- Keeps dust, leaves and fingers out of the belts and cables on top of a rover's rocker beam. Four a year; it comes off for belt and plug work.
- Datum: top face of the drive plate, midway between the two steering axes; y along the beam, x outward.
- The beam closes the inner long side, with its face at x = -39 and its top at z = 19.7; humps in the same face rise higher, the middle one to z = 34.7.
- Seven posts with M3 threads end at z = 20: (18, -141), (18, 141), (18, 179), (-30, 179), (15, -74), (11, -101), (-28, -100).
- Two upright ears with M3 threads at x = 19, z = 9.2; their outer faces lie at y = ±189.1.
- The plate is 2.3 thick and reaches out to x = 24; bearing blocks under it reach x = 26 and y = ±190.
- Tallest rigid part inside: z = 19.3.
- At full swing the rover's deck comes down over the ends, so stay below z = 24.
- Load: knocks from stems only.

Only stems touch it, so 0.91 mm sheet is enough. The cover is laser-cut from 5052, bent along three edges and painted. The fourth side stays open, because the beam already closes it. The inner edges of the top and the end folds lie at x = -38.5, 0.5 mm short of the beam's face. Right on the face, at x = -39, they would have no room for paint and tolerance, and the cover could jam against the beam. The slit still keeps leaves and fingers out, though not fine dust. So once the cover is screwed on, a thin bead of silicone closes the slit; a little grease on the beam beforehand lets the bead come off with the cover.

The top rests on the seven posts at z = 20. That leaves 0.7 mm over the tallest rigid part and ends at 20.9, clear of the deck. Outer side and ends are flush with the blocks at x = 26 and y = ±190. They reach 22 mm down, past the edge of the plate, and stop 0.2 mm above the blocks, so nothing falls straight in there and the cover still sits on its posts.

The end folds lie against the ears and take one M3 screw each. Gaps of 0.3 mm at the corners let the folds close without touching, and no welding is needed. Where the bends meet, the top keeps a hole about 1.2 mm square at each outer corner, and dust can fall through it; a dab of silicone after painting closes it.

The part in OpenSCAD (millimetres):

```openscad
// Rocker cover. The origin is on the underside of the top.

$fn = 96;
eps = 0.01;

WHEELBASE = 320;
STEER_X = 183;  // steering axes, from the middle
PLATE = 2.28;
THIN = 0.91;
CLEAR_3 = 3.4;
ROCKER_L = 380;
ROCKER_OUT = 209;
ROCKER_Z = 209;
SPINE_X = 128;
SPINE_T = 16;
BLOCK_IN = SPINE_X + SPINE_T - STEER_X;
BLOCK_OUT = ROCKER_OUT - STEER_X;
BLOCK_H = 17;
BLOCK_HOLES = [for (x = [18, -30], y = [19, -19]) [x, y]];
PLATE_Z = ROCKER_Z + BLOCK_H;
POST_H = 20;
COVER_Z = PLATE_Z + PLATE + POST_H;
PLATE_EDGES = [BLOCK_IN + 1, BLOCK_OUT - 2];
EAR_W = 10;
EAR_HOLE_Z = 11.5;
EAR_X = PLATE_EDGES[1] - EAR_W / 2;
PLATE_HOLES = [for (e = [-1, 1], p = BLOCK_HOLES) [p[0], e * WHEELBASE / 2 + p[1]]];
BLOCK_POSTS = [for (k = [0, 4, 5, 6]) PLATE_HOLES[k]];
PLATE_POSTS = [[15, -74], [11, -101], [-28, -100]];
CORNER_GAP = 0.3;  // between the folded edges of a sheet piece

COVER_DROP = COVER_Z - PLATE_Z - 0.2;
COVER_HOLE = 3.2;
COVER_FLAT = [BLOCK_OUT - 2 * THIN, ROCKER_L / 2 - 2 * THIN];  // where the folds begin
COVER_END_EDGE = BLOCK_OUT - THIN - CORNER_GAP;
COVER_IN = BLOCK_IN + 0.5;  // short of the beam's face, for paint and tolerance

skirt = COVER_DROP - THIN;

function arc(c, r, from, to, steps = 24) =
    [for (i = [0 : steps])
        let (a = from + (to - from) * i / steps)
        [c[0] + r * cos(a), c[1] + r * sin(a)]];

// The section of a bent sheet: flat from start, then folded down at out.
module folded_section(start, out) {
    bend = [out - 2 * THIN, -THIN];
    polygon(concat(
        [[start, 0], [start, THIN]],
        arc(bend, 2 * THIN, 90, 0),
        [[out, -COVER_DROP], [out - THIN, -COVER_DROP]],
        arc(bend, THIN, 0, 90)
    ));
}

module cover() {
    difference() {
        union() {
            rotate([90, 0, 0])
                linear_extrude(2 * (COVER_FLAT[1] - CORNER_GAP), center = true)
                    folded_section(COVER_IN, BLOCK_OUT);
            translate([COVER_IN, 0, 0])
                rotate([90, 0, 90])
                    linear_extrude(COVER_FLAT[0] - CORNER_GAP - COVER_IN)
                        for (m = [0, 1])
                            mirror([m, 0])
                                folded_section(-1, ROCKER_L / 2);
            translate([BLOCK_OUT - THIN, -ROCKER_L / 2, -COVER_DROP])
                cube([THIN, ROCKER_L, skirt]);
            for (y = [ROCKER_L / 2 - THIN, -ROCKER_L / 2])
                translate([COVER_IN, y, -COVER_DROP])
                    cube([COVER_END_EDGE - COVER_IN, THIN, skirt]);
        }
        for (p = concat(BLOCK_POSTS, PLATE_POSTS))
            translate([p[0], p[1], -eps])
                cylinder(h = THIN + 2 * eps, d = COVER_HOLE);
        translate([EAR_X, 0, PLATE_Z + EAR_HOLE_Z - COVER_Z])
            rotate([90, 0, 0])
                cylinder(h = ROCKER_L + 2 * eps, d = CLEAR_3, center = true);
    }
}

cover();
```
